Above the hub of a three-armed aircraft we need a piece that ties the arms' root bolts together and carries the flight controller.

All sizes are from the hub's centre. The arms point to 90°, 210° and 330°. Each has two M3 bolts, at radii 58 and 108, whose 6 mm spacers hold this piece 6 mm above the hub. Three M3 posts for the controller stand on it at radius 34, one in line with each arm; their screws come from below with heads 1.65 mm high. The controller with its decks weighs 62 g. Each arm carries two rotors at radius 450, which lift up to 21 N each.

Beyond radius 80, cage ribs stand 22 mm to each side of the rear arm's centre line. It works outdoors in dry weather. We build 100 a year and want no tooling cost.

The six bolts and three posts all lie on three lines, so the plate needs material only there: three lobes, joined round the centre. I rout it from 2 mm carbon-epoxy sheet of 45 GPa or more, which needs no tool. The 62 g controller asks little of it; the arms ask more. At full thrust an arm's 42 N pull 342 mm beyond its outer bolt, which puts 42 × 342 / 50 = 287 N on the inner bolt's station and 329 N on the outer one's. The hub takes most of that, but this plate is bolted to it and shares the load. Phenolic laminate, at about 7 GPa, would be only a sixth as stiff.

Each lobe ends at radius 116 and is 26 mm wide there. That leaves 6.4 mm of laminate beyond the outer bolt hole. Arcs between the lobes come in to radius 42. At radius 80 a lobe is about 15 mm to each side, so it passes between the rear ribs with some 7 mm to spare.

The centre has a 34 mm opening. Between it and the arcs a band 25 mm wide remains, which joins the lobes. The screw heads below take 1.65 mm of the 6 mm gap. The lobes' corners are rounded to 4 mm.

CAD program (CadQuery, mm):

```python
"""Top plate. Three lobes tie the arm bolts together and carry the controller stack."""

import math

import cadquery as cq

PLATE = 2
HOLE = 3.2
ARM_ANGLES = {"left": 210, "right": 330, "rear": 90}
ROOT_BOLTS = (58, 108)
HUB_TIP = 116
HUB_CORNER = 4
TOP_TIP_HALF = 13
TOP_WAIST = 42
TOP_OPENING = 34
ISOLATOR_R = 34


def turned(point, angle):
    """A point of the plan, turned about the hub's centre."""
    x, y = point
    a = math.radians(angle)
    return (x * math.cos(a) - y * math.sin(a), x * math.sin(a) + y * math.cos(a))


ROOT_HOLES = [turned((r, 0), angle) for angle in ARM_ANGLES.values() for r in ROOT_BOLTS]
ISOLATOR_HOLES = [turned((ISOLATOR_R, 0), angle) for angle in ARM_ANGLES.values()]

lobes = cq.Workplane("XY").moveTo(*turned((HUB_TIP, -TOP_TIP_HALF), ARM_ANGLES["left"]))
for angle in ARM_ANGLES.values():
    lobes = lobes.lineTo(*turned((HUB_TIP, TOP_TIP_HALF), angle)).threePointArc(
        turned((TOP_WAIST, 0), angle + 60), turned((HUB_TIP, -TOP_TIP_HALF), angle + 120)
    )

plate = (
    lobes.close()
    .extrude(PLATE)
    .edges("|Z")
    .fillet(HUB_CORNER)
    .faces(">Z")
    .workplane(origin=(0, 0, PLATE))
    .hole(TOP_OPENING)
    .pushPoints(ROOT_HOLES + ISOLATOR_HOLES)
    .hole(HOLE)
)

result = plate
```
